- Two of these hang under a boom's crossbar, 300 a year in all. Each holds a pulley for a sling's cord and swivels, so that the pulley follows the cord.
- Datum: the upright swivel axis and the fork's upper face.
- Swivel: an M6 screw, its head 10.5 across and 3.3 high, below the fork's top. A 10 mm sleeve is clamped on the upper face.
- Pulley: 38 across and 16 wide. Its level axle, M6, lies 32 below the datum and 10 to one side. A sleeve 17 long on the axle is clamped in the fork.
- Load: up to 170 N from the cord.
- Above a patient; no sharp edges.

The 17 mm sleeve sets the inside width, and a strip folded to a U gives both cheeks and the top in one piece. The cheeks stand 17 apart, so the 16 mm pulley has 0.5 on each side.

Sheet of 2 mm in S235 is enough. If the top is taken as a beam 17 long, 170 N bends it with 0.7 N m. Beside the 6.2 mm swivel hole 11.8 mm of width is left, which gives 92 N/mm².

The blank is laser-cut and folded over a mandrel with 2 mm inside radii. Each cheek runs from 18 mm wide at the top to a 9 mm radius round the axle's hole, leaning over by the 10 mm offset. The pulley's rim stays more than 7 mm below the swivel screw's head. Tumbling takes off the edges before zinc plating.

The model, in CadQuery:

```python
"""Pulley fork."""

import math
import cadquery as cq


def sin(angle):
    return math.sin(math.radians(angle))


def cos(angle):
    return math.cos(math.radians(angle))


def polar(radius, angle, centre=(0, 0)):
    return centre[0] + radius * cos(angle), centre[1] + radius * sin(angle)


PULLEY_DROP = 32
PULLEY_TRAIL = 10
FORK_T = 2


def tangent_point(point, centre, radius, side):
    """Where the line from point touches the circle; side 1 is anticlockwise of the point, -1 clockwise."""
    dx, dy = point[0] - centre[0], point[1] - centre[1]
    angle = math.degrees(math.atan2(dy, dx) + side * math.acos(radius / math.hypot(dx, dy)))
    return polar(radius, angle, centre)


def block(width, top, r):
    """A long block below top, with its upper edges rounded."""
    return (
        cq.Workplane("XY", origin=(0, 0, top))
        .rect(width, 60)
        .extrude(-50)
        .edges("|Y and >Z")
        .fillet(r)
    )


FORK_INSIDE = 17

# Bent channel, inside bend radius equal to the sheet thickness
channel = block(FORK_INSIDE + 2 * FORK_T, 0, 2 * FORK_T).cut(block(FORK_INSIDE, -FORK_T, FORK_T))

# Side view of the fork, with the pulley's axle hole
axle = (PULLEY_TRAIL, -PULLEY_DROP)
bend_end = -2 * FORK_T
side = (
    cq.Workplane("YZ")
    .moveTo(9, 0)
    .lineTo(-9, 0)
    .lineTo(-9, bend_end)
    .lineTo(*tangent_point((-9, bend_end), axle, 9, 1))
    .threePointArc(polar(9, -90, axle), tangent_point((9, bend_end), axle, 9, -1))
    .lineTo(9, bend_end)
    .close()
    .moveTo(*axle)
    .circle(6.2 / 2)
    .extrude(20, both=True)
)

fork = channel.intersect(side).faces(">Z").workplane(origin=(0, 0, 0)).hole(6.2)

result = fork
```
